- The moving plate of a 24 V holding brake in a servomotor: springs push it onto a friction disc, and a magnet pulls it back.
- Travel 0.2 mm along the motor axis.
- Magnet side: ring-shaped poles from 16 to 29 mm and from 45 to 60 mm diameter. Six springs of 43 N and 5 mm diameter press on a 52.5 mm circle, every 60 degrees from the horizontal.
- Disc side: linings from 35 to 46.5 mm diameter. The brake gives 4.2 N m when new, half of it on this face.
- Three fixed steel sleeves, 5 mm across, stand on the same 52.5 mm circle at 30, 150 and 270 degrees. They must guide the part and stop it turning; their length can be ground to suit.
- A shaft of up to 15.04 mm turns in the middle.
- Leads with a plug pass over the top, more than 23.5 mm above the axis. The housing bore is 63 mm.
- Annual need 2,000.

The plate must carry magnetic flux and lie flat on both sides. Mild steel does the first, and grinding both faces after laser cutting does the second; with 0.2 mm of travel any bow would count.

Flux crosses from the inner to the outer pole through the plate. At 4 mm thick it offers π x 29 x 4 = 364 mm² at the edge of the inner pole, whose own face is 459 mm². A much thinner plate would choke the pull.

The 16 mm bore matches the inner pole and clears the shaft by nearly 0.5 mm a side. The outside is 59 mm, which reaches to within 0.5 mm of the outer pole's rim.

Three notches, 5.3 mm wide and open to the rim, ride on the sleeves with 0.15 mm a side. Each takes 2.1 / (3 x 0.026) = 27 N.

An 18 mm notch at the top passes the leads. Its floor lies just outside the lining, and its sides clear the nearest springs.

The part in CadQuery (millimetres):

```python
"""Brake armature."""

import cadquery as cq

BRAKE_BORE = 16
BRAKE_PCD = 52.5
BRAKE_ANGLES = (30, 150, 270)
CHANNEL_R = 23.5
CHANNEL_CORNER_R = 3
NOTCH_W = 18
ARMATURE_T = 4
PLATE_D = 59
SLEEVE_D = 5


def channel(width):
    """A way for the leads along the top of the brake; they lie in it with their plugs while the rotor is slid in."""
    return (
        cq.Workplane("XY")
        .center(0, CHANNEL_R + width / 2)
        .rect(width, width)
        .extrude(ARMATURE_T)
        .edges("|Z")
        .fillet(CHANNEL_CORNER_R)
    )


slots = (  # it slides on the sleeves, which take its torque
    cq.Workplane("XY")
    .polarArray(BRAKE_PCD / 2 + SLEEVE_D, BRAKE_ANGLES[0], 360, len(BRAKE_ANGLES))
    .slot2D(2 * SLEEVE_D + SLEEVE_D + 0.3, SLEEVE_D + 0.3)
    .extrude(ARMATURE_T)
)

armature = (
    cq.Workplane("XY")
    .circle(PLATE_D / 2)
    .circle(BRAKE_BORE / 2)
    .extrude(ARMATURE_T)
    .cut(slots)
    .cut(channel(NOTCH_W))
)

result = armature
```
